In a small 24 V timer, this conductor joins a screw terminal to the circuit board. Two are used, one above and one below the timer's centre line, as mirror images. Heights are from that line, sideways distances from the board's component face, positive away from the board.

- Board: 1.6 mm thick behind that face, ending at height 18. Solder hole 1.9 mm in diameter at height 16.
- Terminal: a steel cage centred at −0.3 sideways, height 24.3; 5.2 mm wide and 5 mm long outside, 3.6 mm wide inside. It clamps the conductor on a ferrule with an M2.5 screw.
- A neighbouring conductor starts at 4.9 sideways, and another part of it lies below height 14. Its own cage, of the same size and live with it, starts at 3.9 sideways and height 21.8. Keep 0.8 mm from all three.
- Up to 2.7 A for 0.1 s, far less afterwards.
- 40,000 a year.

The awkward point is that the terminal stands in line with the board, not beside it. A straight strip would run into the board's edge. So the strip has a step: the clamped end, 3.2 mm wide, starts at height 18.4, just past the board, and the lower part moves 2.4 mm sideways to pass 0.5 mm clear of the board's face. The step ends at height 21.5, 0.3 mm short of the cage. A square corner there, at 3.7 sideways, would be only 0.36 mm from the neighbour's cage, not 0.8 mm. So the corner is cut off by 1.2 mm at 45°, which leaves 1.2 mm.

A shoulder rests on the board, and a pin 1.2 x 1.2 mm goes through and stands out 1 mm for soldering. The pin is the smallest section: 2.7 / 1.44 = 1.9 A/mm², and only for a moment. Its diagonal, 1.7 mm, enters the 1.9 mm hole.

All this lies in one plane, so the part is blanked from 1.2 mm sheet with no bends, and turned over it serves the mirrored place too. Brass is harder than soft copper under the screw. Tin plating makes it solder well.

CAD program (build123d, mm):

```python
"""Left tongue. x is measured from the timer's middle, with the board's component face at -6.5; y is the height."""

from build123d import *

DRAFT = 0.5
BOARD_T = 1.6
TIMER_PITCH = 6.8
TIMER_SCREW_Y = 24.3
TIMER_BOARD_X = -6.5
TONGUE_W = 3.2
TONGUE_T = 1.2
TONGUE_PINS = (16, 13, 10)
TIMER_COLUMNS = [Pos(TIMER_PITCH * i, 0) for i in (-1, 0, 1)]


def drafted(sketch, start, end, mode, angle, plane):
    """Extrudes a sketch that has its full size at start, and narrows towards end."""
    neutral = plane.offset(start)
    with BuildPart() as body:
        extrude(neutral * sketch, end - start, dir=plane.z_dir)
        if angle:
            sides = [face for face in body.faces() if abs(face.normal_at().dot(plane.z_dir)) < 0.5]
            draft(sides, neutral, angle if end > start else -angle)
    add(body.part, mode=mode)


def prism(outline, start, end, mode=Mode.ADD, angle=DRAFT, plane=Plane.XY, corner=0):
    with BuildSketch() as shape:
        with BuildLine():
            Polyline(outline, close=True)
        make_face()
        if corner:
            fillet(shape.vertices(), corner)
    drafted(shape.sketch, start, end, mode, angle, plane)


def make_tongue(column):
    """Flat conductor from a cage to its pin in the timer's board; the lower row is the upper turned over"""
    x, y, shoulder = TIMER_COLUMNS[column].position.X, TONGUE_PINS[column], TIMER_BOARD_X
    top, tip, w = TIMER_SCREW_Y + 2.5, shoulder - BOARD_T - 1, TONGUE_W / 2
    run = max(x, -4.4)
    upper = [(x + w, top), (x - w, top)]
    if run > x:
        # The step's corner is cut off, to clear the next cage
        upper = [(run + w, 21.5 - 1.2), (run + w - 1.2, 21.5), (x + w, 21.5), *upper, (x - w, 18.4), (run - w, 18.4)]
    with BuildPart() as tongue:
        pin = [(shoulder, y + 1), (shoulder, y + 0.6), (tip, y + 0.6), (tip, y - 0.6), (shoulder, y - 0.6), (shoulder, y - 1)]
        prism([*upper, (run - w, y + 1), *pin, (run + w, y - 1)], -TONGUE_T / 2, TONGUE_T / 2, angle=0)
    return tongue.part


result = [make_tongue(i) for i in list(range(3))[0:1]][0]
```
